Close the outer side of a wheel gearbox and carry the outer bearings of its two shafts.

Datum: joint face and output axis, y up. The case's outline is two 44 mm radii, centred at y 0 and y 70. It has M5 tapped holes at (±42, -11.3), (0, -43.5), (±42, 81.3) and (0, 113.5), in lugs of 6.5 mm radius, and 4 mm dowels at (±40.5, 35) standing out 6 mm.

On the output axis sit a 6203 bearing (40 x 12) and, outside it, a 22 x 32 x 5 seal. At y 40 sits a 608 (22 x 7). Both bearings start at the joint face, and the shafts need 0.3 mm of end float. Gears run 1 mm behind the joint; the tyre turns 20 mm in front of it.

The 6203 carries up to 2.6 kN radially. Grease-filled, indoors. 400 a year.

The bearings must line up with their partners in the case, so both seats and the dowel holes are cut in one set-up. At 400 a year that means milling from 6061-T6 plate rather than casting; a second set-up does the outside.

At 17 mm thick, the cover clears the tyre by 3 mm. The 6203's seat is 12.3 mm deep and the 608's 7.3 mm, which gives the end float. The 32 mm seal bore runs on through the outer face, and its step stops the 6203's outer ring. That leaves 4.7 mm of bore for the 5 mm seal, so the seal is pressed in only until it is level with the step, and stands 0.3 mm proud of the outer face. Pressed flush, it would touch the 6203 and take up the end float. Behind the 608 a 17 mm relief keeps the floor off the inner ring. There are 9 mm of metal between the two seats.

Two dowels take the wheel's load at 2,600/(2 x 12.6) = 103 MPa in shear. Six M5 heads sink 5.5 mm into counterbores, clear of the tyre.

CAD program (CadQuery, mm):

```python
"""Gear cover. The output axis is x = y = 0; the joint face lies at z = 221, and z points outward, to the tyre."""

import math
import cadquery as cq

CLEAR = {3: 3.4, 4: 4.5, 5: 5.5, 6: 6.6, 8: 9, 10: 11}  # clearance holes for metric screws


def polar(centre, radius, angle):
    return centre[0] + radius * math.cos(math.radians(angle)), centre[1] + radius * math.sin(math.radians(angle))


CASE_R = 44
COVER_Z = 221
COVER_TOP = 238
STAGE_1 = (0.8, 12, 63)
STAGE_2 = (1.25, 11, 53)
COUNTER_Y = STAGE_2[0] * (STAGE_2[1] + STAGE_2[2]) / 2
MOTOR_Y = COUNTER_Y + STAGE_1[0] * (STAGE_1[1] + STAGE_1[2]) / 2
LUG_R, CASE_SCREWS = 6.5, [polar((0, y), CASE_R - 0.5, a) for y, angles in ((0, (195, 270, 345)), (MOTOR_Y, (15, 90, 165))) for a in angles]
DOWELS = [(-40.5, 35), (40.5, 35)]
B6203 = (17, 24.4, 40, 12)
B608 = (8, 12.5, 22, 7)
SEAL = (22, 32, 5)
DOWEL_SLIP = 4.02
END_FLOAT = 0.3  # of both shafts, between the floors of their bearing seats; all four bearings stand on shoulders of the shafts themselves


def case_body(height):
    joint = cq.Workplane("XY", origin=(0, 0, COVER_Z))
    body = joint.center(0, MOTOR_Y / 2).slot2D(MOTOR_Y + 2 * CASE_R, 2 * CASE_R, 90).extrude(height)
    body = body.union(joint.pushPoints(CASE_SCREWS).circle(LUG_R).extrude(height))
    return (
        body.edges("|Z")
        .filter(lambda e: 1 < min(math.dist((e.Center().x, e.Center().y), p) for p in CASE_SCREWS) < LUG_R + 0.1)
        .fillet(8.5)
    )


COVER_SEATS = [((0, 0), B6203[2], COVER_Z + B6203[3] + END_FLOAT), ((0, COUNTER_Y), B608[2], COVER_Z + B608[3] + END_FLOAT), ((0, 0), SEAL[1], COVER_TOP + 0.5)]
COVER_RELIEFS = [((0, COUNTER_Y), 17, COVER_Z + B608[3] + 1)]
DOWEL_DEPTH = 8
HEAD_BORE = (9.525, 5.5)

part = case_body(COVER_TOP - COVER_Z)
for centre, diameter, floor in COVER_SEATS + COVER_RELIEFS:
    part = part.cut(cq.Workplane("XY", origin=(*centre, COVER_Z)).circle(diameter / 2).extrude(floor - COVER_Z))
part = (
    part.faces(">Z")
    .workplane(origin=(0, 0, COVER_TOP))
    .pushPoints(CASE_SCREWS)
    .cboreHole(CLEAR[5], HEAD_BORE[0], HEAD_BORE[1])
)
part = part.cut(cq.Workplane("XY", origin=(0, 0, COVER_Z)).pushPoints(DOWELS).circle(DOWEL_SLIP / 2).extrude(DOWEL_DEPTH))

result = part
```
